- Purpose: guide the sliding fork that tensions a rubber track.
- Slider: coated rectangular steel tube, 90 mm wide and 50 mm high, corner radius 4.5 mm. It slides lengthways on top of the track beam, 24 mm forward and 45 mm back.
- Beam: its flat top is 100 mm wide and forms the slider's floor.
- Rear: a plate with the tension screw closes the end. The slider's rear end is 45 mm ahead of it in the middle position.
- Load: the idler sits 31.6 mm below the slider's centre and pushes with up to 12.4 kN, which tilts the slider.
- Mud, water and stones.
- 20 a year.

Since the beam already gives a floor, only three sides are needed. I fold a channel from 4 mm S235 and weld its legs to the beam. A closed tube of the right inside size would be a special.

Inside it measures 91.2 × 51.2 mm, which is 0.6 mm of play on each face. Four coats of about 0.08 mm leave 0.88 mm across for tube and bend scatter. The inner bend radius is 4 mm, inside the slider's 4.5 mm. The legs end 99.2 mm apart outside, so they still stand on the 100 mm flat.

The length is 165 mm. With the slider fully forward, 96 mm stays engaged. The tilting moment is 12.4 kN × 31.6 mm = 392 N·m, so the slider's rear end lifts against the roof with about 4 kN. The welded legs carry that into the beam.

The part in CadQuery (millimetres):

```python
"""Guide tube. A channel that the beam's top closes."""

import cadquery as cq

SLIDER = (90, 50)
GUIDE_WALL = 4
GUIDE_PLAY = 0.6
GUIDE_X = (-285, -120)

half, top = SLIDER[0] / 2 + GUIDE_PLAY, SLIDER[1] / 2 + GUIDE_PLAY
length = GUIDE_X[1] - GUIDE_X[0]

# The bends have the inner radius GUIDE_WALL
channel = (
    cq.Workplane("YZ", origin=(GUIDE_X[0], 0, 0))
    .center(0, GUIDE_WALL / 2)
    .rect(2 * (half + GUIDE_WALL), 2 * top + GUIDE_WALL)
    .extrude(length)
    .edges("|X and >Z")
    .fillet(2 * GUIDE_WALL)
)
bore = (
    cq.Workplane("YZ", origin=(GUIDE_X[0], 0, 0))
    .rect(2 * half, 2 * top)
    .extrude(length)
    .edges("|X and >Z")
    .fillet(GUIDE_WALL)
)

result = channel.cut(bore)
```
